- Closes the back of a servo drive's electronics housing, carries the power board and takes its heat outside.
- Datum: the housing's rear face and the shaft's axis. The face is 57.2 mm wide and runs from 28.6 mm below the axis to 57.6 mm above; the room inside is 51.2 mm wide from 22.2 mm below the axis to 26.9 mm above, and 44.4 mm wide beside the screws and on up to a bar that starts 49.4 mm above the axis.
- M3 threads in the housing at (±25.2, -25.2) and (±25.2, 29.9).
- A 1 mm gasket on that face, to be squeezed to 0.8 mm.
- The board's back lies 1.9 mm inside the housing's face; M2.5 screws at (±6.6, -20.6) and (±17, 42.5).
- Its switches lie in a row 34 × 6 mm, 3.5 mm above the axis. A soft heat pad 1 mm thick lies on the board's back there and wants a 0.8 mm gap.
- Up to 12 mm may stand behind the housing.
- The housing's lid and its gasket, squeezed to 0.8 mm, reach 3.7 mm behind the housing's face, over the cover's top edge, which lies level with the housing's top.
- Used outside the cabinet: IP54, 50 °C. 8,000 a year.

The heat path decides most of this part. The pad needs 0.8 mm between board and metal, so the cover has a rib under the switches, milled in the same set-up as the four board bosses. The gap then depends on one tool offset and not on the casting. A380 conducts well enough and casts bosses, rib and wall in one piece.

The skin is 2.5 mm and follows a 280 mm radius; the cover stands 8.0 mm behind the housing at its crown. Screw heads sit in notches open to the sides, which the die forms without slides.

Beside each screw a bare stop holds the gasket at 0.8 mm and carries earth; the gasket passes on the inside. Two lips along the sides guide the cover in, with about 0.35 mm of play on each side; the screws, with 0.2 mm all round in their holes, set its place. Hold the top edge flush with the housing's top while tightening them: 0.2 mm too low would take all the squeeze from the lid's gasket there.

The upper screws lie 27.7 mm below the top edge. The gasket there relies on the cover's stiffness, so the spray test should aim at that edge.

The model, in build123d:

```python
"""Rear cover. z runs rearward from its gasket face, 0.8 mm behind the housing's rear face; x and y start at the shaft's axis, y up.

COVER_SEAM, POWER_AT and LENGTH count from the drive's front flange face, LID_SEAM from its underside.
"""

import math
from functools import cache
from build123d import *

FRAME = 57.2
HALF = FRAME / 2
COVER_SEAM = 189.7
LENGTH = 197.3
LID_SEAM = 86.6
GASKET_GAP = 0.8
WALL = 3
ROOM = HALF - WALL
STOCK = 0.4  # on cast faces that are machined
INNER_DRAFT = 2
ROOT_R = 0.8  # inside corners of the castings
SPOT_D = 8  # the cutter that bares the stops
M3_CLEAR = 3.4
LIP_T = 1.5
LIP_H = 2.6
LIP_PLAY = 0.25
BOX_TOP = LID_SEAM - GASKET_GAP / 2 - HALF
FOOT_R = 2.5
COVER_SCREWS = [(side * 25.2, y) for y in (-25.2, 29.9) for side in (1, -1)]
SCREW_RIB = 3
COVER_AT = COVER_SEAM + GASKET_GAP / 2
DOME_R, DOME_Y = 280, 9.4
SKIN = 2.5
HEAD_POCKET_R = 3.2
COVER_SEAT = 2.2
STOP_HALF, STOP_INSET = 1.4, 0.3  # the stops beside their screws
BOARD_BOSS_R = 2.8
BOARD_TAP = 5
POWER_AT = 187.4
POWER_SCREWS = [(side * x, y) for x, y in ((6.6, -20.6), (17, 42.5)) for side in (1, -1)]
FET_ROW, PAD, PAD_GAP = 3.5, (34, 6, 1), 0.8  # a soft gap filler of 30 Shore 00 behind the switches


def across_y(points):
    """An outline's right half, completed by its mirror image on the left."""
    return [*points, *((-p[0], *p[1:]) for p in reversed(points))]


def oblong(x0, y0, x1, y1, radius=0):
    return [(x0, y0, radius), (x1, y0, radius), (x1, y1, radius), (x0, y1, radius)]


def outline(corners, plane=Plane.XY):
    """A face from corners (x, y) or (x, y, radius)."""
    arcs = []
    for before, corner, after in zip(corners[-1:] + corners[:-1], corners, corners[1:] + corners[:1]):
        at, radius = Vector(*corner[:2]), corner[2] if len(corner) > 2 else 0
        back, on = (Vector(*before[:2]) - at).normalized(), (Vector(*after[:2]) - at).normalized()
        half = math.radians(back.get_angle(on)) / 2
        run = radius / math.tan(half)
        arcs.append((at + back * run, at + (back + on).normalized() * (radius / math.sin(half) - radius), at + on * run) if radius else (at, at, at))
    edges = []
    for arc, following in zip(arcs, arcs[1:] + arcs[:1]):
        if arc[0] != arc[2]:
            edges.append(Edge.make_three_point_arc(*arc))
        if (following[0] - arc[2]).length > 1e-6:
            edges.append(Edge.make_line(arc[2], following[0]))
    face = Face(Wire(edges))
    return plane.from_local_coords(face if face.normal_at().Z > 0 else -face)


def level(z):
    return Plane.XY.offset(z)


def disc(d, z, at=(0, 0)):
    return Face(Wire.make_circle(d / 2, Plane((*at, z))))


def rise(height, degrees):
    return height * math.tan(math.radians(degrees))


def drafted(face, amount, taper, radius=0):
    """A face extruded so that it narrows by the draft angle, with its far edges rounded."""
    plane = Plane(face.center(), z_dir=face.normal_at())
    solid = Solid.extrude_taper(plane.to_local_coords(face), (0, 0, abs(amount)), taper)
    if solid.center().Z * amount < 0:
        solid = solid.mirror(Plane.XY)
    if radius:
        solid = solid.fillet(radius, solid.faces().sort_by(lambda f: f.center().Z * amount)[-1].edges())
    return plane.from_local_coords(solid)


def drill(places, d, z0, z1):
    """Takes round holes from z0 to z1 out of the part being built."""
    extrude([disc(d, z0, at) for at in places], amount=z1 - z0, mode=Mode.SUBTRACT)


def tap(places, d, z0, z1, plane=Plane.XY):
    """Takes blind threads, mouth at z0, with their deeper core holes out of the part being built."""
    core, way = d - PITCH[d], math.copysign(1, z1 - z0)
    floor = z0 + way * core_depth(d, abs(z1 - z0))
    section = [(0, z0), (d / 2, z0), (d / 2, z1), (core / 2, z1), (core / 2, floor), (0, floor + way * rise(core / 2, 20))]
    for at in places:
        add(Solid.revolve(outline(section, Plane.XZ), 360, Axis.Z).moved(plane.location * Pos(*at)), mode=Mode.SUBTRACT)


def core_depth(d, thread):
    return round(thread + 2 * PITCH[d], 1)


PITCH = {2.5: 0.45, 3: 0.5, 4: 0.7}


def bare_stops(places, z, way):
    """Takes the stock off the stops on the face at z. They stay free of paint and carry the earth from piece to piece."""
    drill(places, SPOT_D, z + way * GASKET_GAP, z + way * (GASKET_GAP + STOCK))


COVER_H = LENGTH - COVER_AT
COVER_OUTLINE = across_y([(HALF, -HALF, FOOT_R), (HALF, BOX_TOP)])
POWER_FACE = POWER_AT - COVER_AT
COVER_STOPS = [(x + math.copysign(1, x), y - (y < 0)) for x, y in COVER_SCREWS]


def dome(inset=0):
    """The cylinder that the back follows, in the rear cover's frame."""
    return Solid.make_cylinder(DOME_R - inset, 2 * FRAME, Plane((-FRAME, DOME_Y, COVER_H - DOME_R), x_dir=(0, 0, -1), z_dir=(1, 0, 0)))


def cover_notches(r, z=0):
    """A face round each of the rear cover's screws, running out over the edge."""
    (x, low), high = COVER_SCREWS[0], COVER_SCREWS[2][1]
    return [outline([(side * px, py, pr) for px, py, pr in oblong(x - r, y0, FRAME, y1, r - 0.1)], level(z))
            for side in (1, -1) for y0, y1 in ((-FRAME, low + r), (high - r, high + r))]


def add_stops(notches, edge):
    """Pads that stand in a gasket's notches: the screws clamp through them, and the gasket passes on the inside."""
    within = Face(outline(edge).outer_wire().offset_2d(-STOP_INSET))
    extrude([(notch & within).face() for notch in notches], amount=GASKET_GAP + STOCK, dir=(0, 0, -1))


@cache
def rear_cover_casting():
    (x, low), high = COVER_SCREWS[0], COVER_SCREWS[2][1]
    pad = HEAD_POCKET_R + 1.9
    pocket = across_y([(x - pad, -ROOM, 1.3), (x - pad, low + pad, 3), (ROOM, low + pad, 1.3), (ROOM, high - pad, 1.3), (x - pad, high - pad, 3),
                       (x - pad, high + pad, 3), (ROOM, high + pad, 1.3), (ROOM, BOX_TOP - WALL, 1.3)])
    with BuildPart() as room:
        add(drafted(outline(pocket), COVER_H, 3))
        add(dome(SKIN), mode=Mode.INTERSECT)
        fillet(room.faces().filter_by(GeomType.CYLINDER).edges(), ROOT_R)
    with BuildPart() as casting:
        add(drafted(outline(COVER_OUTLINE), COVER_H + 1, 1.5))
        add(dome(), mode=Mode.INTERSECT)
        add(room.part, mode=Mode.SUBTRACT)
        for notch in cover_notches(HEAD_POCKET_R, COVER_H):
            add(drafted(notch, COVER_SEAT - COVER_H, INNER_DRAFT), mode=Mode.SUBTRACT)
        add_stops(cover_notches(STOP_HALF), COVER_OUTLINE)
        for side in (1, -1):
            # lips that guide the cover into the housing
            lip = [(side * px, py, pr) for px, py, pr in oblong(ROOM - LIP_PLAY - LIP_T - 0.1, low + SCREW_RIB + 1.2, ROOM - LIP_PLAY - 0.1, high - SCREW_RIB - 1.2, 0.6)]
            add(drafted(outline(lip), -LIP_H, 5))
            foot = [(side * px, py, pr) for px, py, pr in oblong(ROOM - LIP_PLAY - LIP_T - 0.4, low + SCREW_RIB + 0.9, ROOM + 1, high - SCREW_RIB - 0.9, 0.6)]
            add(drafted(outline(foot, level(COVER_H - SKIN + 0.2)), SKIN - COVER_H - 0.2, INNER_DRAFT))
        for at in POWER_SCREWS:
            add(drafted(disc(2 * BOARD_BOSS_R + 0.4, COVER_H - SKIN - 1, at), POWER_FACE - STOCK - COVER_H + SKIN + 1, INNER_DRAFT))
        rib = oblong(-PAD[0] / 2 - 0.3, FET_ROW - PAD[1] / 2, PAD[0] / 2 + 0.3, FET_ROW + PAD[1] / 2, 1.5)
        add(drafted(outline(rib, level(COVER_H - SKIN)), POWER_FACE + PAD_GAP - STOCK - COVER_H + SKIN, INNER_DRAFT))
    return casting.part


with BuildPart() as cover:
    add(rear_cover_casting())
    split(bisect_by=level(POWER_FACE), keep=Keep.TOP)
    extrude(outline(oblong(-PAD[0] / 2 - 2, FET_ROW - PAD[1], PAD[0] / 2 + 2, FET_ROW + PAD[1]), level(POWER_FACE)), amount=PAD_GAP, mode=Mode.SUBTRACT)
    bare_stops(COVER_STOPS, 0, -1)
    drill(COVER_SCREWS, M3_CLEAR, -GASKET_GAP, COVER_SEAT)
    tap(POWER_SCREWS, 2.5, POWER_FACE, POWER_FACE + BOARD_TAP)

result = cover.part
```
